A chiller's insulated tank, 260 mm long and centred at y 252, stands on this shelf with 85 N of liquid. Datum: x from the middle, y from the cabinet's front, z from the condenser plates' top.

- Condenser plates, M4 nuts: x ±90, y 50 and 82.
- Rear panel at y 445, M4 screws: x ±60, z 12.
- Fascia at y 16, M4 magnet studs: x ±62, z 12.
- Side panels: x ±114; their front flanges, which reach back to y 17, leave x ±75 free; their rear flanges, from y 444 to 445, leave x ±88 free.
- Tank stems, 12 mm: (-36, 350), (32, 354), (-25, 145). Coil legs, 8 mm: (54, 170), (54, 295). Probe leads and M6 socket: (0, 343).
- Pump beneath, M4 nuts: x -96 and -36, y 185 and 225.
- Partition, M4 nuts: x ±73, y 77. Earth tags, M4: x 58, y 32, 45, 58.
- Cable grommets for 20 mm holes: (28, 45), (-20, 45).

Cold, damp surroundings; 2,000 yearly.

Between the condenser plates and the rear panel the shelf spans 445 - 82 = 363 mm. Flat 1.2 mm sheet would sag about 8 mm under the bath: 5 × 85 × 363³ / (384 × 210,000 × 32). So it is a tray. Side rims 12 mm high raise its stiffness about 35 times and bring the sag to 0.2 mm.

The end rims are 20 mm high, to hold two self-clinching nuts each for magnets and rear screws. They are 146 mm wide, so that the front one passes between the side panels' flanges. The tray is 224 mm wide and leaves 2 mm to each side panel.

Galvanised DX51D bears the damp without paint; it is turret punched and bent.

Nine 4 mm holes take pressed-in studs for pump, partition and earth. The suction and delivery stems, coil legs and probe leads pass through 20 mm holes, which keep cold metal off the sheet. The overflow stem has a 14 mm hole.

The model, in FreeCAD:

```python
"""Shelf. Here z counts from the bench under the cabinet's feet; the condenser plates' top is at z 313.5."""

import FreeCAD as App
import Part
from FreeCAD import Vector

UP, FORE, AFT = Vector(0, 0, 1), Vector(0, -1, 0), Vector(0, 1, 0)
BOTH = (-1, 1)

DEPTH = 445
SKIN, CHASSIS = 1, 1.2  # sheet thicknesses
CLINCH = {3: (4.2, 6.3, 1.5), 4: (5.4, 7.9, 2), 5: (6.4, 8.7, 2)}  # self-clinching nuts: hole, body, height
POST_X = 95
POST_DEPTH = 17
POST_LAP = 20  # the posts' flange behind the fascia
LIP_Y = 15
SHELF_Z, SHELF_HALF, SHELF_RIM = 313.5, 112, 20
SHELF_TOP = SHELF_Z + CHASSIS
PARTITION_Y = 90
PORT_X = 32
PORT_Y = 354
SUCTION, DELIVERY, PROBE = (-36, 350), (PORT_X, PORT_Y), (0, 343)
COIL_OUT = (54, 295)
COIL_IN, OVERFLOW = (54, 170), (-25, 145)
STEM_D = 12
PUMP_X = -66
PUMP_Y = 255
GROMMETS = [(28, 45), (-20, 45)]  # mains, low voltage
TRAY_SCREWS = [Vector(s * 60, DEPTH + SKIN, SHELF_Z + 12) for s in BOTH]
SHELF_SCREWS = [(s * 90, y) for s in BOTH for y in (50, 82)]
MAGNETS = [Vector(s * 62, LIP_Y, SHELF_Z + 12) for s in BOTH]
PUMP_HOLES = [(s * 30, y) for s in BOTH for y in (-70, -30)]
PUMP_STUDS = [(PUMP_X + x, PUMP_Y + y) for x, y in PUMP_HOLES]
PARTITION_STUDS = [(x, PARTITION_Y - 13) for x in (-73, 73)]
EARTH_STUDS = [(58, y) for y in (58, 45, 32)]


def block(size, corner, r, length):
    """A box whose two bottom edges of that length are rounded."""
    box = Part.makeBox(*size, corner)
    edges = [e for e in box.Edges
             if abs(e.CenterOfMass.z - corner.z) < 0.01 and abs(e.Length - length) < 0.01]
    return box.makeFillet(r, edges)


def holes(d, seats, way, depth=4):
    """Cylinders that start at the seats and run that way."""
    return [Part.makeCylinder(d / 2, depth, seat, way) for seat in seats]


def floor_holes(d, points):
    """Cylinders up through the shelf's floor."""
    return holes(d, [Vector(x, y, SHELF_Z - 1) for x, y in points], UP)


y, x, lip = LIP_Y + SKIN, SHELF_HALF, POST_X - POST_LAP - 2
t = r = CHASSIS

# sheet with the front and rear rims
width, length = 2 * lip, DEPTH - y
long_sheet = block((width, length, SHELF_RIM), Vector(-lip, y, SHELF_Z), r + t, width).cut(
    block((width, length - 2 * t, SHELF_RIM), Vector(-lip, y + t, SHELF_TOP), r, width))

# sheet with the side rims
front = POST_DEPTH + 6
width, length = 2 * x, DEPTH - 10 - front
wide_sheet = block((width, length, SHELF_RIM - 8), Vector(-x, front, SHELF_Z), r + t, length).cut(
    block((width - 2 * t, length, SHELF_RIM - 8), Vector(-x + t, front, SHELF_TOP), r, length))

shelf = long_sheet.fuse(wide_sheet).removeSplitter()

cutters = holes(CLINCH[4][0], MAGNETS, AFT) + holes(CLINCH[4][0], TRAY_SCREWS, FORE)
cutters += floor_holes(4.5, SHELF_SCREWS)
cutters += floor_holes(4, PUMP_STUDS + PARTITION_STUDS + EARTH_STUDS)
cutters += floor_holes(20, GROMMETS + [SUCTION, DELIVERY, PROBE, COIL_IN, COIL_OUT])
cutters += floor_holes(STEM_D + 2, [OVERFLOW])
shelf = shelf.cut(cutters)

result = shelf
Part.show(result)
```
